- The key turns this part, which turns the bolt of a steering wheel lock by 180°. Torque: 1 N m.
- Datum: outer face and axis; 0° is the key's tall fin, locked.
- Bore round it: 8 mm, 14.5 mm long. It mustn't pull out forward.
- Key: four fins 1.2 mm thick, 2.5 mm radius, 13.5 mm long. For the first 2 mm it has a 4.2 mm round core, and the 0° fin reaches 2.9 mm.
- Key pins, 1.9 mm, up to 2.275 mm long, coned over the last 0.5 mm to a 0.6 mm tip: 5 and 8.5 mm deep at 0° and 180°, 7 and 10.5 mm at 90° and 270°. Without the key, 1.9 mm drivers must drop in by 0.4 mm or more.
- Behind the bore: a 14 mm recess to depth 16.5, then a half-round one, 12.5 mm across, to 18.6. That spans 0° to 180° through 90°, plus 1.6 mm past the axis, and its ends are stops.
- Bolt's tang: 2.4 mm thick, along 90°, from depth 14.2 to 16.6.
- 100,000 yearly.

A 7.95 mm body turns in the bore. Behind it, an 11.5 mm collar, 1.8 mm thick, catches under the bore's end and can't come forward. A 3 mm wide lug on the collar runs in the half-round recess and stops the turn at both ends. A 2.5 mm slot across the tail drives the tang.

The keyway goes right through so that it can be broached, from a 2.2 mm pilot hole. It leaves 0.1 mm round the fins. Only the 0° slot is deep enough for the tall fin, so the key goes home one way round. A 4.4 mm counterbore, 2 mm deep, takes the core and stops it.

The chambers are 2 mm holes with conical floors that start 1.05 mm from the axis. The slot is only 1.4 mm wide, so a pin rests on the floor at either side of it. The longest pin then ends about 0.5 mm below the surface, and its driver drops in that far.

Brass C360 suits the turning, broaching and drilling.

The model, in CadQuery:

```python
"""Plug."""

from math import radians, tan
import cadquery as cq

TANG_H = 2.4
PLAY = 0.1
SHELL_L = 14.5
SHELL_BORE = 8
PLUG_D = SHELL_BORE - PLAY / 2
COLLAR_D = 11.5
COLLAR_T = 1.8
LUG_X = 3.5  # its inner face
LUG_W = 3
LUG_H = 1.6
SLOT_W = 2.5
EDGE = 0.2  # broken edges
TAIL = SHELL_L + PLAY + COLLAR_T  # depth of the collar's underside
PLUG_L = TAIL + LUG_H
SLOT_TOP = TAIL - TANG_H
CHAMBER_D = 2
CHAMBER_POINT_R = 1.05  # where the drill's point ends in the plug
CHAMBER_DEPTHS = (5, 8.5), (7, 10.5)  # opposite rows are alike, so the key comes out at 0 and 180 degrees, and only there
CHAMBERS = [(90 * fin, depth) for fin in range(4) for depth in CHAMBER_DEPTHS[fin % 2]]  # angle, depth
FIN_T = 1.2
FIN_R = 2.5  # on the blade
SHANK_R = 2.9
CORE_D = 4.2
CORE_L = 2  # the core runs this far into the plug and ends in the shoulder; one tall fin beside it lets the key in one way round
PILOT_D = 2.2  # for the broach
DRILL_POINT = tan(radians(31))  # rise of a 118 degree point


def cross(radius, tall, thick):
    """Four fins, of which the one along x reaches to tall."""
    return (
        cq.Sketch()
        .rect(thick, 2 * radius)
        .push([((tall - radius) / 2, 0)])
        .rect(tall + radius, thick)
        .reset()
        .clean()
    )


def keyway():
    return cross(FIN_R + PLAY, SHANK_R + PLAY, FIN_T + 2 * PLAY)


point = CHAMBER_D / 2 * DRILL_POINT

collar = cq.Workplane("XY", origin=(0, 0, -TAIL)).circle(COLLAR_D / 2).extrude(COLLAR_T)

# all but the stop lug is cut back
lug = (
    cq.Workplane("XY", origin=(0, 0, -PLUG_L))
    .circle(COLLAR_D / 2)
    .extrude(LUG_H)
    .intersect(
        cq.Workplane("XY", origin=(LUG_X, 0, -PLUG_L))
        .box(COLLAR_D, LUG_W, LUG_H, centered=(False, True, False))
    )
)

slot = (
    cq.Workplane("XY", origin=(0, 0, -SLOT_TOP))
    .rect(SLOT_W, 2 * COLLAR_D)
    .extrude(-PLUG_L)
)

plug = (
    cq.Workplane("XY")
    .circle(PLUG_D / 2)
    .extrude(-TAIL)
    .faces(">Z")
    .edges()
    .chamfer(EDGE)
    .union(collar)
    .union(lug)
    .cut(slot)
    .faces(">Z")
    .workplane(origin=(0, 0, 0))
    .hole(PILOT_D)
    .faces(">Z")
    .workplane(origin=(0, 0, 0))
    .circle(CORE_D / 2 + PLAY)
    .cutBlind(-CORE_L)
    .cut(cq.Workplane("XY").placeSketch(keyway()).extrude(-PLUG_L))
)

# a drilled chamber along x, with its point towards the axis
chamber = (
    cq.Workplane("XZ")
    .polyline([
        (CHAMBER_POINT_R, 0),
        (CHAMBER_POINT_R + point, CHAMBER_D / 2),
        (CHAMBER_POINT_R + point + PLUG_D, CHAMBER_D / 2),
        (CHAMBER_POINT_R + point + PLUG_D, 0),
    ])
    .close()
    .revolve(360, (0, 0, 0), (1, 0, 0))
)
for angle, depth in CHAMBERS:
    plug = plug.cut(chamber.translate((0, 0, -depth)).rotate((0, 0, 0), (0, 0, 1), angle))

result = plug
```
